- Sets the height and width of the slot in a coating die, and seals the die's two halves against each other.
- Datum: lip edge at mid-length. Both halves have lapped faces 115 mm long and 37 mm high.
- One half has a manifold 100 mm long, from 18 to 24 mm up, with ends rounded at 3 mm. Ink must pass from it to the lips over 100 mm of width.
- M4 screws cross the joint at ±7.5, ±37.5 and ±53.5 mm, 31 mm up, and at ±53.5 mm, 17 mm up. M5 screws cross at ±22.5 mm and 3 mm dowels at ±45.5 mm, all 31 mm up.
- Largest flow: 6 mL/min of ink at 500 mPa·s. The pump gives 2 bar, less its seal's friction; tube and bores use 0.2 bar.
- Washed in solvent after each use.
- 150 a year.

Thickness decides the pressure. At 0.1 mm, the 18 mm long slot takes 12 x 0.5 x 10⁻⁷ x 0.018 / (0.1 x 10⁻¹²) Pa = 1.1 bar at full flow, which leaves 0.7 bar for the seal. At 0.05 mm it would take eight times as much, more than the pump gives.

The outline matches the halves, 115 x 37 mm, except that its lower edge ends 0.2 mm short of the lips. The opening is 100 mm wide and runs from the lips to the manifold's upper edge, 24 mm up, with 3 mm corners that follow the manifold's ends. So no edge of thin metal hangs over the ink. This leaves 13 mm to seal above and 7.5 mm at each side, with 1.25 mm between the opening and the lower screw holes.

The dowel holes are 3.2 mm, 0.2 mm over the dowels, so the thin sheet drops on without buckling. This play also lets it slip down by 0.1 mm. A shim level with the lips would then stand out below them, where it could scrape what is being coated. With its lower edge cut 0.2 mm short, it ends 0.1 to 0.3 mm above the lips wherever it lies on the dowels, and needs no holding while the screws are tightened. At 0.3 mm from the lips the ink has 1.1 x 0.3 / 18 = 0.02 bar left to push it sideways under the shim.

It is laser-cut from 316 shim stock, which already has the even thickness that the slot needs and stands the solvents. The laser leaves a burr, and even 0.01 mm of it would open the slot by a tenth and let ink past the seal, so all edges, those of the holes too, are stoned flush on both faces.

CAD program (OpenSCAD, mm):

```openscad
// Die shim.

$fn = 96;

CLEAR_M4 = 4.5;
CLEAR_M5 = 5.5;
PLAY = 0.05;
COAT_W = 100;
SHIM_T = 0.1;
DIE_L = 115;
DIE_H = 37;
LIP_SETBACK = 0.2;  // twice the 0.1 that the shim can slip down on its dowels, so it never reaches below the lips
DIE_ROW_Z = 31;
DIE_SCREWS = [
    for (side = [-1, 1])
        for (p = [[7.5, DIE_ROW_Z], [37.5, DIE_ROW_Z], [53.5, DIE_ROW_Z], [53.5, 17]])
            [side * p[0], p[1]]
];
DIE_MOUNTS_Y = [-22.5, 22.5];
DIE_DOWELS_Y = [-45.5, 45.5];
DIE_DOWEL_D = 3;
MANIFOLD_Z = 21;
MANIFOLD_R = 3;

module rounded_rectangle(w, h, r) {
    offset(r = r)
        square([w - 2 * r, h - 2 * r], center = true);
}

module holes(places, d) {
    for (at = places)
        translate(at)
            circle(d = d);
}

module shim() {
    linear_extrude(SHIM_T)
        difference() {
            translate([-DIE_L / 2, LIP_SETBACK])
                square([DIE_L, DIE_H - LIP_SETBACK]);
            rounded_rectangle(COAT_W, 2 * (MANIFOLD_Z + MANIFOLD_R), MANIFOLD_R);
            holes(DIE_SCREWS, CLEAR_M4);
            holes([for (y = DIE_MOUNTS_Y) [y, DIE_ROW_Z]], CLEAR_M5);
            holes([for (y = DIE_DOWELS_Y) [y, DIE_ROW_Z]], DIE_DOWEL_D + 4 * PLAY);
        }
}

shim();
```
